Twelve wells are emptied and refilled at once by this block. Datum: the middle of its length, the face against its hanging arm, and the suction tips' height, in mm.

- Needles, 12 of each at a pitch of 9: suction, 1.4 across and 25 long, 8.5 from the arm's face; dispense, 0.8 across with a 0.5 bore, 15.5 long, 6.5 from it, tips at height 3.5.
- Two hanging pins, M3, in the arm's face at ±40, height 36. The arm lies flat against that face.
- Two hose nipples, 3.5 across and seated 6 deep, in the opposite face.
- A steel weight, 11 x 72 x 2.5, flush in the top, 7 from the arm's face, with M2.5 screws 59 apart.

Buffer arrives at up to 1 bar and must reach all wells evenly. Waste leaves under up to 0.5 bar of vacuum, and the two must never mix. Salt grows inside, so both passages must be brushable. Water-based liquids only; 400 a year.

Two separate galleries lie one over the other in a block of 128 x 20 x 25, milled from acrylic, which bonds well to itself and to steel tubes.

Drilled from end to end, a 3.3 mm bore would be 39 diameters long and would wander. So each gallery is bored 20 mm in from both ends, and its middle is milled from the arm's side. Each has its own bonded cover, sunk below the face, so no glue seam parts buffer from waste. Screw plugs close the ends and come out for the brush.

The dispense gallery is 4.7 x 3 mm, six times the area of its 12 needle bores, which helps to keep the flow even. It stops 0.78 mm short of the suction needles' seats.

Every needle stands against a shoulder in its bore, so its length and the seat's depth set the tip's height. The suction port's lowest point lies 0.25 mm under its gallery's floor, so the gallery drains. Both nipples sit in the middle, between two needles.

The model, in CadQuery:

```python
"""Manifold 12.

x runs across from the middle of the block's width, and the arm's face is at x = 10; y runs along from the middle of its length.
z = 0 is the block's underside, 16 above the suction tips.
"""

import cadquery as cq

PITCH = {2.5: 0.45, 3: 0.5, 4: 0.7, 5: 0.8, 8: 1, 10: 1}
TAP_DEPTH = {2.5: 6.2, 3: 8, 4: 9}  # blind holes
CUT_GAP = 0.3
LEAD_IN = 0.4
WELL_PITCH, HEAD_W, HEAD_H, HEAD_END, HEAD_R, HEAD_EDGE = 9, 20, 25, 14.5, 1.5, 1
SUCTION = dict(x=1.5, d=1.4, wall=0.15, out=16, seat=9, feed=1.2, gallery=(1.5, 12.5), depth=10.5, port=12)
DISPENSE = dict(x=3.5, d=0.8, wall=0.15, out=12.5, seat=3, feed=0.6, gallery=(4.8, 5), depth=7, port=5)
NEEDLE_PLAY, FINE_LEAD_IN = 0.05, 0.25
GALLERY_H, GALLERY_END, GALLERY_BORE_L = 3, 18, 20  # the milled part stops so far from each end, and the bore reaches so far in
COVER_T, COVER_LEDGE, COVER_PLAY = 2, 1.5, 0.3
COVER_SEAT = COVER_T + CUT_GAP  # the thickest sheet stays clear of the head arm
PLUG_D = 4
PLUG_SEAT = 6.8
PLUG_NECK_L = 1.4
PLUG_HEAD_L = 2
PLUG_TAP_L = 10
PLUG_DEPTH = PLUG_NECK_L + PLUG_HEAD_L
NIPPLE_D = 3.5
NIPPLE_BORE = 2.5
NIPPLE_SEAT = 6
NIPPLE_PLAY = 0.1
WEIGHT, WEIGHT_X, WEIGHT_SCREWS = (11, 72, 2.5), 3, 59
PIN_SPAN = 80
PIN_Z = 20


def holes(part, side, places, d, depth):
    return part.copyWorkplane(side).pushPoints(places).hole(d, depth)


def blind_threads(part, side, places, d):
    """A thread, and the core hole that runs on under it."""
    part = holes(part, side, places, d, TAP_DEPTH[d])
    return holes(part, side, places, d - PITCH[d], TAP_DEPTH[d] + 2 * PITCH[d])


def seats(part, side, places, d, depth, lead_in=LEAD_IN):
    """Bores that take a piece, with a lead-in."""
    return part.copyWorkplane(side).pushPoints(places).cskHole(d, d + 2 * lead_in, 90, depth)


def needle_places(ways):
    return [(k - (ways - 1) / 2) * WELL_PITCH for k in range(ways)]


def head_length(ways):
    return (ways - 1) * WELL_PITCH + 2 * HEAD_END


def cover_size(ways, play=0):
    return head_length(ways) - 2 * (GALLERY_END - COVER_LEDGE) + play, GALLERY_H + 2 * COVER_LEDGE + play


ways = 12
length = head_length(ways)

# the block's faces, each seen from outside; z is up on the four upright ones
BELOW = cq.Workplane(cq.Plane((0, 0, 0), (1, 0, 0), (0, 0, -1)))
FRONT = cq.Workplane(cq.Plane((0, -length / 2, 0), (1, 0, 0), (0, -1, 0)))
REAR = cq.Workplane(cq.Plane((0, length / 2, 0), (-1, 0, 0), (0, 1, 0)))
LEFT = cq.Workplane(cq.Plane((-HEAD_W / 2, 0, 0), (0, -1, 0), (-1, 0, 0)))
RIGHT = cq.Workplane(cq.Plane((HEAD_W / 2, 0, 0), (0, 1, 0), (1, 0, 0)))
WEIGHT_FLOOR = cq.Workplane("XY", origin=(WEIGHT_X, 0, HEAD_H - WEIGHT[2]))

block = (
    cq.Workplane("XY")
    .box(HEAD_W, length, HEAD_H, centered=(True, True, False))
    .edges("|X")
    .fillet(HEAD_R)
    .faces("<X or >X")
    .edges()
    .fillet(HEAD_EDGE)
)

for row in (SUCTION, DISPENSE):
    (x, z), needles, port = row["gallery"], [(row["x"], y) for y in needle_places(ways)], [(0, row["port"])]
    for size, depth in ((cover_size(ways, COVER_PLAY), COVER_SEAT), ((length - 2 * GALLERY_END, GALLERY_H), row["depth"])):
        block = block.copyWorkplane(RIGHT).pushPoints([(0, z)]).slot2D(*size).cutBlind(-depth)
    for side, end in ((FRONT, (x, z)), (REAR, (-x, z))):
        block = seats(block, side, [end], PLUG_SEAT, PLUG_DEPTH, FINE_LEAD_IN)
        block = holes(block, side, [end], PLUG_D, PLUG_DEPTH + PLUG_TAP_L)
        block = holes(block, side, [end], PLUG_D - PITCH[PLUG_D], GALLERY_BORE_L)
    block = seats(block, BELOW, needles, row["d"] + NEEDLE_PLAY, row["seat"], FINE_LEAD_IN)
    block = holes(block, BELOW, needles, row["feed"], z - 0.75)
    block = seats(block, LEFT, port, NIPPLE_D + NIPPLE_PLAY, NIPPLE_SEAT + 0.5)
    block = holes(block, LEFT, port, NIPPLE_BORE, HEAD_W / 2 + x)

weight_pocket = (
    cq.Workplane("XY", origin=(WEIGHT_X, 0, HEAD_H - WEIGHT[2]))
    .box(WEIGHT[0] + 2 * CUT_GAP, WEIGHT[1] + 2 * CUT_GAP, WEIGHT[2], centered=(True, True, False))
    .edges("|Z")
    .fillet(2.5 + CUT_GAP)
)
block = block.cut(weight_pocket)
block = blind_threads(block, WEIGHT_FLOOR, [(0, way * WEIGHT_SCREWS / 2) for way in (-1, 1)], 2.5)
block = blind_threads(block, RIGHT, [(way * PIN_SPAN / 2, PIN_Z) for way in (-1, 1)], 3)

result = block
```
